The rod joins a gripper's piston to two links. Its lower end, the datum, stands on the piston and is drawn down by an M5 screw reaching 10 mm into it. It slides 9 mm through a rubber seal and a 10 mm bush. Above these is a 23 mm round guide whose floor lies 36 mm from the datum at the lowest position. A 6 mm dowel, 20 mm long, crosses the rod at 46 mm and carries both links; together they are 12.2 mm thick, have 4.5 mm eye radii and slope down to either side by 14 to 36°. Jaw tails 12.3 mm thick come within 8.5 mm of the rod's axis. The dowel must stay put yet be removable. Loads reach 0.9 kN along the rod and 3.6 kN sideways at the dowel. Two inductive switches beside the guide sense the rod's upper end. Yearly number: 600.

Held only below the guide, 10 mm or more from the dowel, a 10 mm shank would bend at 3,600 × 10/98 = 370 MPa or more. So the rod ends in a 22.95 mm head that bears in the guide right at the dowel. Both are turned from 42CrMo4, induction hardened and ground; the shank alone is chromed for the seal.

The head starts at 36.5 mm, just clear of the guide's floor. Its clevis is 12.7 mm wide, and the clevis floor is a ridge falling away at 37°, a little steeper than the links ever lie.

The dowel slips through the front cheek and is pressed to a shoulder in the back one. A 2.5 mm hole behind it lets it be driven out. A ramp round the top of the head gives the switches a gradual target, so screwing them in or out shifts their point. The lower end is tapered to enter the seal.

The part in build123d (millimetres):

```python
"""Piston rod."""

from math import asin, cos, degrees, radians, sin, sqrt, tan
from build123d import *

EDGE = 0.5
LEAD_IN = 0.3
SLOT_W = 12.5
GUIDE_D = 23
PIVOT_X = 23.25
PIVOT_Z = 61
COVER_TOP = 8.5
M5 = (5, 0.8)
DRILL_POINT = 140
TAIL_IN = 8
TAIL_DOWN = 8
FORK_ROOT_R = 0.5
PAST_PARALLEL = 2
LINK_LENGTH = 16
DOWEL_D = 6
CENTRE_PIN_LENGTH = 20
DOWEL_SLIP_D, DOWEL_TIGHT_D = DOWEL_D + 0.02, DOWEL_D - 0.01  # the centre pin slips through the rod's front cheek, and is pressed to a shoulder in the back one
KNOCK_OUT_D, KNOCK_OUT_X = 2.5, 1.2  # in the cheek that faces the switches, and off centre, so that steel stays before the lower one as the hole passes
PISTON_WEB = 2
ROD_BORE = 10
ROD_D = ROD_BORE - 0.08  # chrome adds 0.02 to the shank
ROD_HEAD_D = GUIDE_D - 0.05  # ground and unplated
ROD_HEAD_BELOW, ROD_HEAD_ABOVE = 9.6, 7  # from the centre pin
NECK_R = 0.8
RAMP_H, RAMP_DEPTH = 2.5, 0.7  # round the top of the head, for the switches
CLEVIS_W = SLOT_W + 0.2  # the jaws' tails pass between its cheeks
RIDGE_BELOW, RIDGE_SLOPE = 5.2, 37  # the clevis floor falls away under the links at this angle
ROD_THREAD, ROD_DRILL, ROD_LEAD = 11.5, 14, 0.5


def toggle(opening):
    """Height of the centre pin and slope of the links, with each jaw opened by this angle."""
    a = radians(opening)
    x = PIVOT_X - TAIL_IN * cos(a) - TAIL_DOWN * sin(a)
    z = PIVOT_Z + TAIL_IN * sin(a) - TAIL_DOWN * cos(a)
    rise = sqrt(LINK_LENGTH**2 - x**2)
    return z + rise, degrees(asin(rise / LINK_LENGTH))


ROD_PIN_Z = round(toggle(-PAST_PARALLEL)[0] - COVER_TOP - PISTON_WEB, 2)
ROD_LENGTH = ROD_PIN_Z + ROD_HEAD_ABOVE
RIDGE_Z = ROD_PIN_Z - RIDGE_BELOW
BOTH = (1, -1)


def core(thread):
    return thread[0] - thread[1]


def facing(point, normal):
    return Plane(origin=point, z_dir=normal)


def point_of(d):
    """Length of a drill's point."""
    return d / 2 / tan(radians(DRILL_POINT / 2))


def cone_of(wide, narrow):
    """Length of a 30 degree lead-in between two diameters."""
    return (wide - narrow) / 2 * sqrt(3)


def drilled(d, depth):
    """A hole with the drill's point, at the current locations."""
    Hole(d / 2, depth)
    with Locations((0, 0, -depth)):
        Cone(0, d / 2, point_of(d), align=(Align.CENTER, Align.CENTER, Align.MAX), mode=Mode.SUBTRACT)


def tapped(thread, depth, drill_depth, sink=None, angle=90):
    """A countersunk thread and its tapping hole, at the current locations."""
    CounterSinkHole(thread[0] / 2, (sink or thread[0] + 2 * LEAD_IN) / 2, depth, angle)
    drilled(core(thread), drill_depth)


def turned(outline):
    """A piece turned about Z from its half section of (diameter, z) corners."""
    with BuildPart() as piece:
        with BuildSketch(Plane.XZ):
            Polygon(*[(d / 2, z) for d, z in outline], align=None)
        revolve(axis=Axis.Z)
    return piece.part


neck, tip, crown = ROD_PIN_Z - ROD_HEAD_BELOW, ROD_D - 2 * ROD_LEAD, ROD_HEAD_D / 2
with BuildPart() as rod:
    add(turned([
        (0, 0), (tip, 0), (ROD_D, cone_of(ROD_D, tip)), (ROD_D, neck), (ROD_HEAD_D - 2 * EDGE, neck),
        (ROD_HEAD_D, neck + EDGE), (ROD_HEAD_D, ROD_LENGTH - RAMP_H), (ROD_HEAD_D - 2 * RAMP_DEPTH, ROD_LENGTH), (0, ROD_LENGTH),
    ]))
    fillet(rod.edges().filter_by(GeomType.CIRCLE).filter_by_position(Axis.Z, neck - 0.1, neck + 0.1).sort_by(SortBy.RADIUS)[0], NECK_R)
    with Locations(facing((0, 0, 0), (0, 0, -1))):
        tapped(M5, ROD_THREAD, ROD_DRILL)

    # Clevis: its floor is a ridge, and its mouth has a lead-in
    for s in BOTH:
        with BuildSketch(Plane(origin=(0, 0, RIDGE_Z), x_dir=(0, 1, 0), z_dir=Vector(1, 0, 0).rotate(Axis.Y, s * RIDGE_SLOPE))):
            RectangleRounded(CLEVIS_W, GUIDE_D, FORK_ROOT_R, align=(Align.CENTER, Align.MIN))
        extrude(amount=GUIDE_D, both=True, mode=Mode.SUBTRACT)
    with BuildSketch(Plane.YZ), Locations((0, ROD_LENGTH)), GridLocations(CLEVIS_W, 0, 2, 1):
        RegularPolygon(EDGE, 4)
    extrude(amount=GUIDE_D, both=True, mode=Mode.SUBTRACT)

    # Centre pin hole: easy in the front cheek, tight up to a shoulder in the back one
    with Locations(facing((0, -crown, ROD_PIN_Z), (0, -1, 0))):
        CounterSinkHole(DOWEL_SLIP_D / 2, DOWEL_SLIP_D / 2 + 2 * LEAD_IN, crown, 90)
        Hole(DOWEL_TIGHT_D / 2, crown + CENTRE_PIN_LENGTH / 2)
    with Locations(facing((KNOCK_OUT_X, -crown, ROD_PIN_Z), (0, -1, 0))):
        Hole(KNOCK_OUT_D / 2)

result = rod.part
```
